This frame ties together the covers, arms and boards of a folding quadcopter; 200,000 a year. Millimetres: ground z 0, x and y from the middle of the four arm pivots, nose at −y.

- Lower shell: joint z 20.7, y −38.4 to 37.7, half width 16, waist 13.3. Posts at (±19.2, ±25.7): Ø3.3 at z 21.7, Ø2.8 at z 22.2. Teeth under the rear leads, one a side: x 11.55 to 13.05 from the middle, y 24, up to 1.5 thick, top z 22.6.
- Arms: eyes Ø4.4 in a round root Ø6.5, tops z 22.7, beam 6 wide; they fold 118° to the waist, where this frame stops them, from 31° beyond straight out.
- Pivot screws: thread 1.7, head 3.2.
- Canopy: bosses tapering to Ø2.9 at (±7, −25.8), foot z 23.9, and (0, 19), foot z 24.7; screws from below, thread 1.4, head 2.7.
- Tail trim: pegs Ø1.3 at (±12.4, 12.5), (±11.6, 27).
- Flight board: 20.4 wide, y −22.5 to 13, underside z 24.2; a finger presses near its rear.
- Battery: x ±11.4, y −11 to 37.5, top z 22.3; it slides in and out at the tail.
- Camera: 8 square, top z 19.6, y −29.7 to −27.4.
- Motor leads: 0.5 mm pairs, kept off the battery.
- Load: 5 N up, 19 from a pivot.

Almost everything locates on this piece, so it is one ABS injection moulding drawn upward, with walls of about 1 mm.

A 4.2 mm spigot under each lug holds an arm in place before the lower shell is fitted. A cone inside the spigot then centres the shell's post, and the screw head bears on a shallow seat above. The hinge mouths are open toward the waist for the 118° swing.

The roof has a window 0.4 mm larger all round than the flight board. A ledge under the board's rear edge takes a hard press. Ribs end 0.2 mm above the battery and keep it down.

Forks with a 0.9 mm gap grip the front lead pairs. Fences and hooks carry the rear pairs over the battery. Windows above the hook fingers let the mould form them without slides. Two prongs with sloped tips hold the camera from above and behind.

CAD program (CadQuery, mm):

```python
"""Upper frame."""

import math
import cadquery as cq

WALL = 1
RIB = 1.2
DRAFT = 1
GAP = 0.1  # between covers
PIVOT_X, PIVOT_Y = 19.2, 25.7
ARM_SWEEP = 31  # of the open arm, away from the waist
FOLD = 118
CORNERS = {"front left": (1, -1), "front right": (-1, -1), "rear left": (1, 1), "rear right": (-1, 1)}
BELLY = 9.4
SEAM = 20.7
FLOOR = BELLY + WALL
BODY = [(0, -38.4, 70), (10.3, -37.6, 1), (15.3, -31, 1.5), (15.8, -9, 1), (13.3, -5.6, 1.5), (13.3, 6.8, 12), (16, 14.5, 10), (13.6, 36.7, 3), (0, 37.7, 70)]
LUGS = {
    -1: [(13.6, 19, 0), (15.9, 19, 0), (23.3, 23, 1.2), (23.3, 27.6, 1.2), (19.7, 30.9, 1.2), (13.6, 30.9, 0)],
    1: [(13, 16.6, 0), (15.9, 16.6, 0), (23.4, 21.9, 1.2), (23.4, 27.7, 1.2), (20.4, 29.9, 1.2), (13, 29.9, 0)],
}
MOUTH_BOTTOM = 18.2
MOUTH_TOP = 22.8
LUG_EDGE, LUG_CHAMFER, LUG_TOP, LUG_SLOPE = 23.6, 0.9, 24.6, 5  # the top is measured at the pivot
STOP_POST = 1.3
POST_D, POST_TOP, POST_TIP_D, PIVOT_PLAY = 3.4, 22.2, 2.8, 0.2
SPIGOT_D = 4.2
SPIGOT_BOTTOM = 21.7
PIVOT_SEAT, PIVOT_SEAT_D = 24.4, 4
PIVOT_SCREW = (1.7, 7, 3.2, 1.4)  # thread, length, head, head's height
SMALL_CLEAR = 1.6
DECK = 24.1
LEDGE, LEDGE_WAIST = 22.5, [(12.3, -5.6, 1.5), (12.3, 4.5, 12)]
WAIST_Y, TAIL_Y = -5.5, 29.9  # the frame's own wall shows between these
LIP_BOTTOM, LIP_Y = 19.9, (-18.5, -12.5)
FRAME_CROWN = (26, 14, 135, 58)
TRIM_FOOT = [(0, 2.4, 0), (13, 2.4, 0), (16.1, 13.8, 8), (13.2, 36.4, 3), (0, 37.3, 70)]
TRIM_PEGS = [(12.4, 12.5), (11.6, 27)]
PEG_BOTTOM = 22.6
PEG_HOLE = 1.4
CANOPY_SCREWS = [(7, -25.8, 22.9), (-7, -25.8, 22.9), (0, 19, 23.7)]  # x, y, seat
SCREW_WELL_D = 3.3
BEAM_WIDTH = 6
ROOT_D = 6.5
FLIGHT_Z = 24.2
FLIGHT_BOARD = [(0, -22.5, 0), (10.2, -22.5, 1), (10.2, -1, 1), (8.2, 13, 1), (0, 13, 0)]
BOARD_LEDGE = (2.2, 12, 14.8, 22.6)  # half width, front, back, bottom
LENS_Z, CAMERA_Y = 15.6, -29.7  # axis, and front of the module's base
CAMERA_SIZE = 8
CAMERA_BASE = 2.3
PRONG_X, PRONG_TIP = (2.6, 3.8), 18.2
CASE_HALF = 11.4
CASE_FRONT = -11
CASE_TOP = 22.3
BAY_PLAY, BAY_ROOF = 0.15, CASE_TOP + 0.2
BAY_HALF = CASE_HALF + BAY_PLAY
LEAD_GATE_Y, LEAD_GATE_Z, LEAD_TOOTH, FENCE_Y = 24, 22.6, 1.5, (18.2, 29.5)  # a fence keeps the rear leads' slack out of the bay
LEAD_HOOKS, HOOK_LENGTH, HOOK_TOP = [(7, 23.2, 90), (6.2, 17, 180)], 2.6, 23.4  # x, y, way
LEAD_FORK, FORK_GAP, FORK_DEPTH = (12.1, -19.5), 0.9, 1.6  # grips the front leads
ROOF_RIBS_Y = (-3.5, 3.5)
LEAD_D = 0.5


def both(half):
    """A whole outline, anticlockwise, from its left half."""
    left = [p for p in half if p[0] or p[2]]
    return left + [(-p[0], *p[1:]) for p in reversed(left) if p[0]]


def at_corner(points, sx, sy):
    """An outline of the rear left corner, carried over to another corner."""
    return [(sx * x, sy * y, *rest) for x, y, *rest in points][:: sx * sy]


def inset(points, by):
    """An anticlockwise outline, moved inward."""
    moved = []
    for a, b, c in zip(points[-1:] + points, points, points[1:] + points[:1]):
        u, v = (cq.Vector(q[0] - p[0], q[1] - p[1], 0).normalized() for p, q in ((a, b), (b, c)))
        shift = cq.Vector(-u.y - v.y, u.x + v.x, 0) * (by / (1 + u.dot(v)))
        moved.append((b[0] + shift.x, b[1] + shift.y, b[2] and max(b[2] - math.copysign(1, u.cross(v).z) * by, 0.3)))
    return moved


def plan(points, z, by=0):
    """A closed wire through an outline's corners at height z, each rounded by its radius."""
    points = inset(points, by)
    corners, turns = [cq.Vector(p[0], p[1], z) for p in points], []
    for a, b, c, p in zip(corners[-1:] + corners, corners, corners[1:] + corners[:1], points):
        u, v = (a - b).normalized(), (c - b).normalized()
        half = u.getAngle(v) / 2
        back = min(p[2] / math.tan(half), 0.48 * (a - b).Length, 0.48 * (c - b).Length)
        turns.append((b + u * back, b + (u + v).normalized() * (back * (1 - math.sin(half)) / math.cos(half)), b + v * back))
    edges = []
    for p, turn, following in zip(points, turns, turns[1:] + turns[:1]):
        edges += [cq.Edge.makeThreePointArc(*turn)] if p[2] else []
        edges.append(cq.Edge.makeLine(turn[2], following[0]))
    return cq.Wire.assembleEdges(edges)


def tiers(*wires):
    """A solid with straight flanks through level outlines."""
    return cq.Workplane(obj=cq.Solid.makeLoft(list(wires), True))


def prism(points, z0, z1, by=0, draft=0):
    """An outline drawn from z0 to z1, narrowing by the draft."""
    if not draft:
        return cq.Workplane(obj=cq.Solid.extrudeLinear(plan(points, z0, by), [], cq.Vector(0, 0, z1 - z0)))
    return tiers(plan(points, z0, by), plan(points, z1, by + abs(z1 - z0) * math.tan(math.radians(draft))))


def rib(x0, x1, y0, y1, z0, z1, draft=0.6):
    """A rib or block with its root at z0."""
    (x0, x1), (y0, y1) = sorted((x0, x1)), sorted((y0, y1))
    return prism([(x0, y0, 0), (x1, y0, 0), (x1, y1, 0), (x0, y1, 0)], z0, z1, draft=draft)


def block(x0, x1, y0, y1, z0, z1):
    return cq.Workplane().box(x1 - x0, y1 - y0, z1 - z0, centered=False).translate((x0, y0, z0))


def pin(x, y, d, z0, z1, tip=None):
    """A round boss, pin or hole with its root at z0; without a tip's diameter it takes the draft."""
    height = abs(z1 - z0)
    tip = tip or d - 2 * height * math.tan(math.radians(DRAFT))
    root, way = cq.Vector(x, y, z0), cq.Vector(0, 0, math.copysign(1, z1 - z0))
    if tip == d:
        return cq.Workplane(obj=cq.Solid.makeCylinder(d / 2, height, root, way))
    return cq.Workplane(obj=cq.Solid.makeCone(d / 2, tip / 2, height, root, way))


def under(crown, drop=0, reach=(21, 25)):
    """All that lies under a crowned top."""
    top, middle, along, across = crown
    xs, ys = ([r * i / 10 for i in range(-10, 11)] for r in reach)
    net = [[cq.Vector(x, middle + y, top - drop - y**2 / (2 * along) - x**2 / (2 * across)) for y in ys] for x in xs]
    face = cq.Face.makeSplineApprox(net, tol=1e-4, minDeg=3, maxDeg=8)
    return cq.Workplane(obj=cq.Solid.extrudeLinear(face, cq.Vector(0, 0, -40)))


def along_arm(u, v, fold=0):
    """A point of the rear left arm: u from its pivot, v toward the waist."""
    a = math.radians(ARM_SWEEP - fold)
    return PIVOT_X + u * math.cos(a) + v * math.sin(a), PIVOT_Y + u * math.sin(a) - v * math.cos(a)


def mouth(sx, sy, top):
    """What an arm sweeps between its lugs, from the open stop to the folded stop, and the way in for its leads. It cuts the open stop short on a rear lug and leaves no feather edge."""
    half, post = BEAM_WIDTH / 2, PIVOT_Y - LUGS[sy][0][1] - STOP_POST
    heel, stop, toe = along_arm(0, -half), along_arm(post, half, FOLD), along_arm(0.8, -half)
    relief = [(toe[0], along_arm(11, -half)[1]), toe] if sy > 0 else []
    corners = [(12, stop[1]), stop, along_arm(11, half, FOLD), along_arm(14, 0, FOLD / 2), along_arm(11, -half), *relief, heel, (12, heel[1])]
    root = ROOT_D + 2 * PIVOT_PLAY
    sweep = prism(at_corner([(*p, 0) for p in corners], sx, sy), MOUTH_BOTTOM, top)
    return sweep.union(pin(sx * PIVOT_X, sy * PIVOT_Y, root, MOUTH_BOTTOM, top, root))


def upper_lug(sx, sy, bottom):
    """A lug of the frame: chamfered all round, its top rising toward the body."""
    outline = at_corner(LUGS[sy], sx, sy)
    lug = tiers(plan(outline, bottom), plan(outline, LUG_EDGE), plan(outline, LUG_EDGE + 2, 1.4 * LUG_CHAMFER))
    slope = math.radians(LUG_SLOPE)
    top = cq.Plane(origin=(sx * PIVOT_X, 0, LUG_TOP), xDir=(0, 1, 0), normal=(sx * math.sin(slope), 0, math.cos(slope)))
    return lug.intersect(cq.Workplane(top).rect(100, 100).extrude(-20))


def frame_top(drop=0):
    """All that lies under the frame's top: flat in front, crowned toward the tail."""
    return under(FRAME_CROWN, drop).union(block(-20, 20, -42, 7.5, 0, DECK - drop))


FRAME_TOPS = {drop: frame_top(drop) for drop in (0, WALL / 2, WALL)}


def frame_form(wall=0):
    """The frame's outside, or with a wall the room under it. Fore and aft it steps in, under the skirts of canopy and trim."""
    body, ledge = both(BODY), both(BODY[:4] + LEDGE_WAIST + BODY[6:])
    bottom, lift, step = LIP_BOTTOM - bool(wall), wall * 0.3, WALL + GAP
    waist = tiers(plan(body, bottom, wall - 0.02), plan(body, LEDGE - lift, wall + 0.03), plan(ledge, DECK - lift, wall + 0.1), plan(ledge, 27, wall + 0.4))
    front = prism(body, bottom, 27, step + wall, 2).intersect(block(-20, 20, -40, WAIST_Y + wall, 0, 30))
    tail = prism(body, bottom, 27, step + wall, 3).intersect(block(-20, 20, TAIL_Y - wall, 40, 0, 30))
    return (
        waist.intersect(block(-20, 20, WAIST_Y + wall, TAIL_Y - wall, 0, 30))
        .union(front)
        .union(tail)
        .intersect(FRAME_TOPS[wall])
    )


def board_window():
    return inset(both(FLIGHT_BOARD), -0.4)


def lead_hooks(part):
    """A part of each hook under the frame's roof, set in its place; the finger is drawn along +x."""
    places = [cq.Location((sx * x, y, 0), (0, 0, 1), 90 + sx * (way - 90)) for sx in (1, -1) for x, y, way in LEAD_HOOKS]
    return cq.Workplane(obj=cq.Compound.makeCompound([part.val().moved(place) for place in places]))


fittings = cq.Workplane()
for sx in (1, -1):
    # ribs that keep the battery down
    for y in ROOF_RIBS_Y:
        fittings = fittings.union(rib(sx * 9, sx * 14, y - RIB / 2, y + RIB / 2, 27, BAY_ROOF))
    fittings = fittings.union(rib(sx * 7.5, sx * (7.5 + RIB), 27, 38, 27, BAY_ROOF))
    for x, y in TRIM_PEGS:
        fittings = fittings.union(pin(sx * x, y, PEG_HOLE + 2 * WALL + 0.1, 27, PEG_BOTTOM - 0.2))
for x, y, seat in CANOPY_SCREWS:
    fittings = fittings.union(pin(x, y, SCREW_WELL_D + 2 * WALL + 0.1, 27, seat))
fittings = fittings.union(lead_hooks(block(-RIB, 0, -RIB / 2, RIB / 2, BAY_ROOF, 27)))
fittings = fittings.intersect(frame_form(WALL / 2))

fences = cq.Workplane()
for sx in (1, -1):
    fences = fences.union(rib(sx * (BAY_HALF - 0.02), sx * (BAY_HALF + WALL + 0.05), *FENCE_Y, 24.5, MOUTH_BOTTOM + GAP))
    fences = fences.cut(rib(sx * 10, sx * 14, LEAD_GATE_Y - LEAD_TOOTH / 2 - GAP, LEAD_GATE_Y + LEAD_TOOTH / 2 + GAP, MOUTH_BOTTOM, LEAD_GATE_Z + LEAD_D, 1.2))
fences = fences.intersect(FRAME_TOPS[WALL / 2])

lugs = cq.Workplane()
for sx, sy in CORNERS.values():
    lugs = lugs.union(upper_lug(sx, sy, SEAM))
lugs = lugs.cut(prism(both(TRIM_FOOT), DECK - WALL, 27, -2 * GAP).cut(FRAME_TOPS[0]))  # room for the trim; under it the rear lugs run on into the roof

frame = frame_form().union(lugs).cut(frame_form(WALL))
for y0, y1 in ((-40, LIP_Y[0]), (LIP_Y[1], 40)):  # between these the side walls go on down as lips
    frame = frame.cut(block(-20, 20, y0, y1, LIP_BOTTOM, SEAM))
frame = (
    frame.union(fittings)
    .cut(prism(board_window(), CASE_TOP, 27))
    .cut(block(-BAY_HALF, BAY_HALF, CASE_FRONT, 60, FLOOR, BAY_ROOF))
)
for sx, sy in CORNERS.values():
    x, y = sx * PIVOT_X, sy * PIVOT_Y
    frame = (
        frame.cut(mouth(sx, sy, MOUTH_TOP))
        .union(pin(x, y, SPIGOT_D, MOUTH_TOP, SPIGOT_BOTTOM))
        .cut(pin(x, y, POST_D - 0.05, SPIGOT_BOTTOM, POST_TOP, POST_TIP_D + 0.05))
        .cut(pin(x, y, PIVOT_SCREW[0] + 0.2, POST_TOP, PIVOT_SEAT, PIVOT_SCREW[0] + 0.2))
        .cut(pin(x, y, PIVOT_SEAT_D, PIVOT_SEAT, 26, PIVOT_SEAT_D + 1))
    )

# the rear leads pass a gate in the fence, and two hooks carry them over the battery
frame = frame.union(fences)
frame = frame.cut(lead_hooks(block(0, HOOK_LENGTH, -RIB / 2, RIB / 2, HOOK_TOP, 28)))  # over each hook's finger, for the steel that forms it
finger = [(0, BAY_ROOF), (HOOK_LENGTH, BAY_ROOF), (HOOK_LENGTH, HOOK_TOP + 0.3), (HOOK_LENGTH - 0.6, HOOK_TOP + 0.3), (HOOK_LENGTH - 0.8, HOOK_TOP), (0, HOOK_TOP)]
frame = frame.union(lead_hooks(cq.Workplane("XZ").polyline(finger).close().extrude(RIB / 2, both=True)))

for sx in (1, -1):
    # a fork grips the front leads
    (x, y), roof = LEAD_FORK, DECK - WALL
    for x0, x1 in ((x - FORK_GAP / 2 - WALL, x - FORK_GAP / 2), (x + FORK_GAP / 2, x + FORK_GAP / 2 + RIB)):
        frame = frame.union(rib(sx * x0, sx * x1, y - WALL / 2, y + WALL / 2, roof, roof - FORK_DEPTH))
    # prongs over and behind the camera, with a lead-in
    back, top = CAMERA_Y + CAMERA_BASE, LENS_Z + CAMERA_SIZE / 2
    frame = frame.union(rib(sx * PRONG_X[0], sx * PRONG_X[1], CAMERA_Y + 0.5, back + 1.8, roof, PRONG_TIP))
    camera = [(CAMERA_Y, top), (CAMERA_Y, PRONG_TIP), (back + 0.7, PRONG_TIP), (back + 0.02, PRONG_TIP + 0.8), (back, top)]
    frame = frame.cut(cq.Workplane("YZ").polyline(camera).close().extrude(sx * 5))
for sx in (1, -1):
    for x, y in TRIM_PEGS:
        frame = frame.cut(pin(sx * x, y, PEG_HOLE, 27, PEG_BOTTOM - 0.2, PEG_HOLE))

# a ledge under the flight board's rear edge takes a hard press on the button
half, front, back, bottom = BOARD_LEDGE
frame = (
    frame.union(block(-half, half, front, back, bottom, FLIGHT_Z - GAP))
    .union(block(-half, half, max(p[1] for p in board_window()), back, bottom, FRAME_CROWN[0] - WALL / 2))
    .union(block(-RIB / 2, RIB / 2, back, CANOPY_SCREWS[-1][1] - SCREW_WELL_D / 2, CANOPY_SCREWS[-1][2], FRAME_CROWN[0] - WALL / 2))
)

# wells for the canopy's bosses
for x, y, seat in CANOPY_SCREWS:
    frame = frame.cut(pin(x, y, SCREW_WELL_D, 27, seat + WALL))
    frame = frame.cut(pin(x, y, SMALL_CLEAR, seat + WALL, seat, SMALL_CLEAR))

result = frame
```
